Design the last gear wheel of an oil-filled conveyor gearbox. It turns the output shaft at 15 rpm, in both directions, with 327 N m.

Distances run along the shaft from the wheel's front face.
- Pinion: 13 teeth, normal module 2, 20 degrees pressure angle, 12 degrees right-hand helix, profile shift +0.35, axis 67.47 mm away. Its teeth run from 2 to 52 mm.
- Bearing rings on the pinion's shaft end at 2 mm and begin again at 52 mm. The wheel's teeth overlap them, so they must stay between.
- Ratio: 4.08 within 1%.
- Shaft: 34.02 mm from 0 to 43 mm, then 33.9 mm. Its key is 10 mm wide and 50 mm long and stands 3 mm proud.
- A 44 mm spacer bears on the front face, and a bearing's inner ring on the rear face at 53 mm.
- Tooth flanks can't be ground after hardening.

Quantity: 6,000 a year.

53 teeth give 53 / 13 = 4.077. The pitch radius is 54.2 mm, so the teeth carry 327 / 0.0542 = 6.0 kN, with 1.3 kN of thrust that changes sides with the direction. That calls for hard flanks: 20MnCr5, forged, turned, broached, hobbed and carburised, with only the bore ground afterwards.

The helix is left-hand and the profile shift -0.35, to match the pinion at its centre distance. The teeth run from 5 to 49 mm. That keeps them 3 mm clear of both bearing rings, and the pinion overlaps them by 3 mm at each end, so a small axial error costs no contact.

A 50 mm hub reaches past the teeth to 0 and 53 mm, where the spacer and the bearing hold it. The 34 mm bore grips the shaft by 0.02 mm. The keyway runs right through for the broach and is 3.3 mm deep, so the key has 0.3 mm of room on top. The key's flank sees 327,000 / 17 / (3 x 40) = 160 MPa.

The model, in FreeCAD:

```python
"""Output wheel."""

import FreeCAD as App
import Part
from FreeCAD import Vector
from math import acos, atan, cos, degrees, pi, radians, sin, tan


def polar(r, angle):
    return Vector(r * cos(radians(angle)), r * sin(radians(angle)), 0)


STAGES = {1: (1, 13, 75, 1), 2: (1.25, 14, 55, -1), 3: (2, 13, 53, 1)}  # module, pinion, wheel, the pinion's hand
HELIX, PRESSURE, SHIFT, BACKLASH = 12, 20, 0.35, 0.06  # each gear is thinned by the backlash


def gear(stage, wheel):
    """Module, teeth, profile shift and helix angle."""
    module, small, large, hand = STAGES[stage]
    return (module, large, -SHIFT, -hand * HELIX) if wheel else (module, small, SHIFT, hand * HELIX)


def radii(stage, wheel):
    """Root, pitch and tip radius."""
    module, count, shift, _ = gear(stage, wheel)
    pitch = module * count / 2 / cos(radians(HELIX))
    return pitch + module * (shift - 1.25), pitch, pitch + module * (shift + 1)


def lead(stage, wheel):
    return 2 * pi * radii(stage, wheel)[1] / tan(radians(gear(stage, wheel)[3]))


WHEELS = {1: (15, 23, 18, 4, 12), 2: (20, 33, 32.5, 6.5, 26), 3: (34, 50, 53, 5, 44)}  # bore, hub, length, start and width of the teeth
KEYS = {5: (5, 3, 2.3), 6: (6, 3.5, 2.8), 8: (7, 4, 3.3), 10: (8, 5, 3.3)}  # DIN 6885, by width: height, depth in the shaft, in the hub
KEY_SEATS = {"end": (30, 8, 50, 30), 3: (34, 10, 50, 141.5), 2: (20, 6, 28, 96), 1: (15, 5, 16, 50), "motor": (19, 6, 28, 20)}  # shaft, width, length, middle


def turned(outline):
    """A closed outline of (radius, z), revolved."""
    points = [Vector(r, 0, z) for r, z in outline]
    face = Part.Face(Part.makePolygon(points + points[:1]))
    return face.revolve(Vector(0, 0, 0), Vector(0, 0, 1), 360)


def teeth(stage, wheel, start, width):
    """Helical involute teeth; the middle of a tooth lies on +X at the start."""
    module, count, shift, _ = gear(stage, wheel)
    root, pitch, tip = radii(stage, wheel)
    pressure = atan(tan(radians(PRESSURE)) / cos(radians(HELIX)))
    base = pitch * cos(pressure)
    half = (pi / 2 + 2 * shift * tan(radians(PRESSURE))) / count - BACKLASH / 2 / pitch + tan(pressure) - pressure
    low = max(base, root)
    flank = [(r, degrees(half - tan(acos(base / r)) + acos(base / r))) for r in [low + (tip - low) * (i / 5) ** 1.5 for i in range(6)]]
    flank[0] = (root, flank[0][1])
    rising, falling = [[polar(r, side * a) for r, a in flank] for side in (-1, 1)]
    falling.reverse()

    rising_curve = Part.BSplineCurve()
    rising_curve.interpolate(rising)
    falling_curve = Part.BSplineCurve()
    falling_curve.interpolate(falling)
    tooth = [
        rising_curve.toShape(),
        Part.Arc(rising[-1], polar(tip, 0), falling[0]).toShape(),
        falling_curve.toShape(),
        Part.Arc(falling[-1], polar(root, 180 / count), polar(root, 360 / count - flank[0][1])).toShape(),
    ]
    section = Part.Wire([edge.rotated(Vector(0, 0, 0), Vector(0, 0, 1), i * 360 / count) for i in range(count) for edge in tooth])

    # straight sweep, turned by a helix
    turn = lead(stage, wheel)
    spine = Part.Wire(Part.makeLine(Vector(0, 0, 0), Vector(0, 0, width)))
    helix = Part.makeHelix(abs(turn), width, pitch, 0, turn < 0)
    sweep = Part.BRepOffsetAPI.MakePipeShell(spine)
    sweep.setAuxiliarySpine(helix, False, False)
    sweep.add(section)
    sweep.build()
    sweep.makeSolid()
    return sweep.shape().translated(Vector(0, 0, start))


stage = 3

bore, hub, length, start, width = WHEELS[stage]
key = KEY_SEATS[stage][1]
body = teeth(stage, True, start, width)
body = body.fuse(Part.makeCylinder(hub / 2, length))
body = body.cut(turned([(0, 0), (bore / 2 + 0.5, 0), (bore / 2, 0.5), (bore / 2, length - 0.5), (bore / 2 + 0.5, length), (0, length)]))
body = body.cut(Part.makeBox(bore / 2 + KEYS[key][2], key, length, Vector(0, -key / 2, 0)))

result = body
Part.show(result)
```
